Two folding blades are held between two plates on top of a drone's motor. Design the lower plate. Datum: rotor axis, z = 0 on the motor's nose.

- Nose: flat, 52 mm across. The shaft's head, 19 mm wide and 4 mm high, stands in its middle and must centre the plate.
- Two M6 screws at y ±19 hold plates and spacer block to the nose.
- Blade bolts: 10 mm shoulders at x ±60. Their heads, 16 mm wide and 7 high, hang below the plate; the motor's top lies at z -10.
- The shoulders are 30 mm long, for both plates and the 20 mm gap between them.
- Load: up to 4.5 kN outward at each blade bolt, from the blade's pull and the bending of its lift; 26 N m of drive torque.
- Outdoors, in chemical mist. 4,000 a year.

The shoulders leave 30 - 20 = 10 mm for two plates, so this one is 5 mm thick. That also covers the shaft's 4 mm head without letting it touch the block above.

A flat plate needs no tool of its own: its outline and holes are milled from 5 mm plate, and the holes that fit something are reamed. A laser would be quicker, but it leaves fine cracks in the edges of 7075, which could grow from the screw holes until the plate lets go of a blade. A 19.1 mm hole centres it on the shaft's head, and 10 mm holes fit the blade bolts.

The weakest section runs through the middle, where the head's hole and two screw holes leave 17.7 mm of the 50 mm width. There 4,500 / (17.7 × 5) gives 51 MPa. At a blade bolt 27.8 mm remain, or 32 MPa, so the plate can taper toward its ends and save weight. The bolt presses on its hole with 4,500 / (10 × 5) = 90 MPa.

These are nominal figures, and the load comes back with every flight. That is why I take 7075-T6 rather than a softer alloy. Anodising guards it against the mist.

The model, in CadQuery:

```python
"""Lower clamp. Both plates bear on the blade bolts' shoulders; the lower one centres on the shaft's head."""

import cadquery as cq

CLEAR = {3: 3.4, 3.5: 3.9, 4: 4.5, 4.8: 5.3, 5: 5.5, 6: 6.6}  # clearance holes
BLADE_R = 60
HUB_SCREW_Y = 19
CLAMP_T = 5
CLAMP_W = 50
BLADE_PIN = 10
SHAFT_HEAD = 19


def both(half):
    """A symmetric row of corners from its right half."""
    return [*half, *((-x, *rest) for x, *rest in half[::-1] if x)]


def clamp_corners():
    return both([(24, -CLAMP_W / 2), (BLADE_R + 17, -16), (BLADE_R + 17, 16), (24, CLAMP_W / 2)])


clamp = (
    cq.Workplane("XY")
    .polyline(clamp_corners())
    .close()
    .extrude(CLAMP_T)
    .edges("|Z and (>Y or <Y)")
    .fillet(30)
    .edges("|Z and (>X or <X)")
    .fillet(14)
)

clamp = (
    clamp.faces(">Z")
    .workplane(origin=(0, 0, CLAMP_T))
    .hole(SHAFT_HEAD + 0.1)
    .pushPoints([(0, HUB_SCREW_Y), (0, -HUB_SCREW_Y)])
    .hole(CLEAR[6])
    .pushPoints(both([(BLADE_R, 0)]))
    .hole(BLADE_PIN)
)

result = clamp
```
